This lid covers the dust bin of a robot vacuum cleaner. The user presses its rear to release it, swings it up 100° and lifts out the bin. Measured from the hinge axis, the shell's surface is 4.6 mm up and the deck below the lid 0.1 mm up. The deck starts 6.2 mm behind the axis; in front of that the shell lies 5.9 mm below the axis, so the lid's front edge can swing down there. A ridge that rises to 3.1 mm below the axis stops the open lid's front edge, and the control panel's edge stands about 5.5 mm in front of the axis. The hinge seats are 4.2 mm across and lie 94.5 to 98.4 mm from the centre line on each side. The opening is 188.8 mm wide and ends 132.6 mm behind the axis in an arc of 204 mm radius. A push latch 121.2 mm behind the axis grips a neck 2.6 mm wide, 0.7 to 2.7 mm below the axis. It holds 20 N and needs 1 mm of extra push to let go. An oval window, 101.8 × 35.8 mm, is glued in from below, 39.2 mm behind the axis. We need 50,000 a year.

The small hinge pins and the latch's neck are part of the lid, so it needs a tougher plastic than plain ABS: PC-ABS, injection moulded and painted. The wall is 2 mm, with a 0.4 mm gap to the opening.

The front edge is rolled at 4.6 mm about the hinge axis, so it keeps its distance as the lid turns. The 4 mm trunnions stand on ears with gussets beside them. The rim ends 1.6 mm above the deck, which leaves room for the latch's release stroke.

The striker is about 1.5 mm thick at its neck, so 20 N / (2.6 × 1.5 mm) gives 5 MPa. A forked slide in the mould forms that neck. A recess 66 × 21 mm and 1 mm deep shows where to press, and ridges 0.4 mm proud of the lid give the finger grip. The window's hole is 102 × 36 mm, with a 0.5 mm step round it.

CAD program (FreeCAD, mm):

```python
"""Lid. Origin: on the ground under the robot's centre. The hinge axis lies at y = -44.2, z = 83.9, and the lid's rear points to +y."""

import FreeCAD as App
import Part
from FreeCAD import Vector
from math import asin, cos, radians, sin, sqrt, tan

RIB_DRAFT = 0.6
TOP_Z = 88.5
TRAY_Z = 78
DECK_Z = 84
LID_X = 94
LID_CORNER = 65
LID_REAR = 88
LID_AXIS = (-44.2, 83.9)
LID_PIN = 4
LID_WALL = 2
LID_FOOT = DECK_Z + 1.6
OVAL_Y, OVAL, OVAL_BEZEL = -5, (51, 18), (2.2, 0.5)
PAD_X, PAD_Y = 33, (50, 71)
LATCH_Y = 77
LATCH_Z = DECK_Z - 0.8


def both(*points):
    """Each point and its mirror image on the other flank."""
    return [(side * x, *rest) for x, *rest in points for side in (1, -1)]


def block(xs, ys, zs):
    """A box between two x and two y, drawn down from the first z to the second and narrowing on its way by the draft."""
    depth = zs[0] - zs[1]
    d = depth * tan(radians(RIB_DRAFT))
    wedge = Part.makeWedge(xs[0], 0, ys[0], ys[0] + d, xs[0] + d,
                           xs[1], depth, ys[1], ys[1] - d, xs[1] - d)
    return wedge.rotated(Vector(0, 0, 0), Vector(1, 0, 0), -90).translated(Vector(0, 0, zs[0]))


def ellipse(y, x_radius, y_radius, z, height):
    """An upright elliptic prism on the centre line."""
    edge = Part.Ellipse(Vector(0, y, z), x_radius, y_radius).toShape()
    return Part.Face(Part.Wire([edge])).extrude(Vector(0, 0, height))


def slot_arc(wide, y, width, z, height):
    """A bowed ridge with round ends, its crest at y and its ends 2 further to the front."""
    radius, w = (wide**2 + 4) / 4, width / 2
    ux, uy = wide / radius, (radius - 2) / radius

    def end(side, along, out):
        return Vector(side * (wide + ux * out + uy * along), y - 2 + uy * out - ux * along, z)

    arcs = [
        Part.Arc(end(-1, 0, w), Vector(0, y + w, z), end(1, 0, w)),
        Part.Arc(end(1, 0, w), end(1, w, 0), end(1, 0, -w)),
        Part.Arc(end(1, 0, -w), Vector(0, y - w, z), end(-1, 0, -w)),
        Part.Arc(end(-1, 0, -w), end(-1, w, 0), end(-1, 0, w)),
    ]
    return Part.Face(Part.Wire([arc.toShape() for arc in arcs])).extrude(Vector(0, 0, height))


def crown(inset, flat, edge, edge_z):
    """A turned cap, level out to the radius flat, that rolls down to edge_z at its edge."""
    roll = ((edge - flat) ** 2 + (TOP_Z - edge_z) ** 2) / (2 * (TOP_Z - edge_z))
    r, top = edge - inset, TOP_Z - inset
    rim = Vector(r, 0, TOP_Z - roll + sqrt((roll - inset) ** 2 - (r - flat) ** 2))
    half = asin((r - flat) / (roll - inset)) / 2
    middle = Vector(flat + (roll - inset) * sin(half), 0, TOP_Z - roll + (roll - inset) * cos(half))
    arc = Part.Arc(Vector(flat, 0, top), middle, rim).toShape()
    line = Part.makePolygon([
        rim,
        Vector(r + 0.25, 0, TRAY_Z - 3.5),
        Vector(0, 0, TRAY_Z - 3.5),
        Vector(0, 0, top),
        Vector(flat, 0, top),
    ])
    section = Part.Face(Part.Wire([arc] + line.Edges))
    return section.revolve(Vector(0, 0, 0), Vector(0, 0, 1), 360)


def lid_form(inset):
    """Flat, with a roll along the hinge and a soft fall to the rear edge."""
    sag = LID_REAR - LID_CORNER
    radius, roll = (LID_X**2 + sag**2) / (2 * sag), TOP_Z - LID_AXIS[1]
    form = crown(inset, radius - 13, radius, TOP_Z - 1.8).translated(Vector(0, LID_REAR - radius, 0))

    x = LID_X - inset
    start, middle, end = [
        Vector(-x, LID_AXIS[0] + (roll - inset) * cos(radians(a)), LID_AXIS[1] + (roll - inset) * sin(radians(a)))
        for a in (90, 130, 170)
    ]
    foot = LID_FOOT - bool(inset)
    arc = Part.Arc(start, middle, end).toShape()
    line = Part.makePolygon([
        end,
        Vector(-x, end.y + 3, end.z - bool(inset)),
        Vector(-x, end.y + 6, foot),
        Vector(-x, 100, foot),
        Vector(-x, 100, TOP_Z + 1),
        Vector(-x, LID_AXIS[0] + 2, TOP_Z + 1),
        start,
    ])
    profile = Part.Face(Part.Wire([arc] + line.Edges))
    return form.common(profile.extrude(Vector(2 * x, 0, 0)))


def striker_notches():
    """A forked slide forms the neck that the latch grips.."""
    fork = Part.makeBox(10, LID_REAR + 42 - LATCH_Y, 2, Vector(-5, LATCH_Y - 2, LATCH_Z - 2))
    return fork.cut(Part.makeBox(2.6, 6, 2, Vector(-1.3, LATCH_Y - 3, LATCH_Z - 2)))


axis_y, axis_z = LID_AXIS
under = TOP_Z - LID_WALL
lid = lid_form(0).cut(lid_form(LID_WALL))

# the push pad
pad = ellipse(PAD_Y[0] + 5, PAD_X, PAD_Y[1] - PAD_Y[0] - 5, TOP_Z - 1, 1)
lid = lid.cut(pad.common(Part.makeBox(80, 30, 1, Vector(-40, PAD_Y[0], TOP_Z - 1))))

# grip ridges in it and before it
for y, wide in ((PAD_Y[1] - 4, 13), (PAD_Y[1] - 7, 15), (PAD_Y[0] - 5, 10), (PAD_Y[0] - 9, 12)):
    lid = lid.fuse(slot_arc(wide, y, 1.2, TOP_Z - 1, 1.4))

lid = lid.cut(ellipse(OVAL_Y, OVAL[0], OVAL[1], under, LID_WALL))
# a step round the window
lid = lid.cut(ellipse(OVAL_Y, OVAL[0] + OVAL_BEZEL[0], OVAL[1] + OVAL_BEZEL[0], TOP_Z - OVAL_BEZEL[1], OVAL_BEZEL[1]))

ribs = []
for x, y in both((LID_X - 1.5, axis_y)):  # trunnions on ears
    ribs.append(block((-1.4, 1.4), (-2.2, 2.2), (under + 0.5, axis_z)).translated(Vector(x, y, 0)))
for x, y, z in both((LID_X + 0.7, axis_y, axis_z)):
    ribs.append(Part.makeCylinder(LID_PIN / 2, 7, Vector(x - 3.5, y, z), Vector(1, 0, 0)))
for x, y in both((LID_X - 8, axis_y)):  # gussets of the ears
    ribs.append(block((-6, 6), (-0.75, 0.75), (under + 0.5, axis_z - 1.5)).translated(Vector(x, y, 0)))
# the latch's striker
ribs.append(block((-2, 2), (-0.8, 0.8), (under + 0.3, LATCH_Z - 4)).translated(Vector(0, LATCH_Y, 0)))
for rib in ribs:
    lid = lid.fuse(rib)
lid = lid.cut(striker_notches())

result = lid.removeSplitter()
Part.show(result)
```
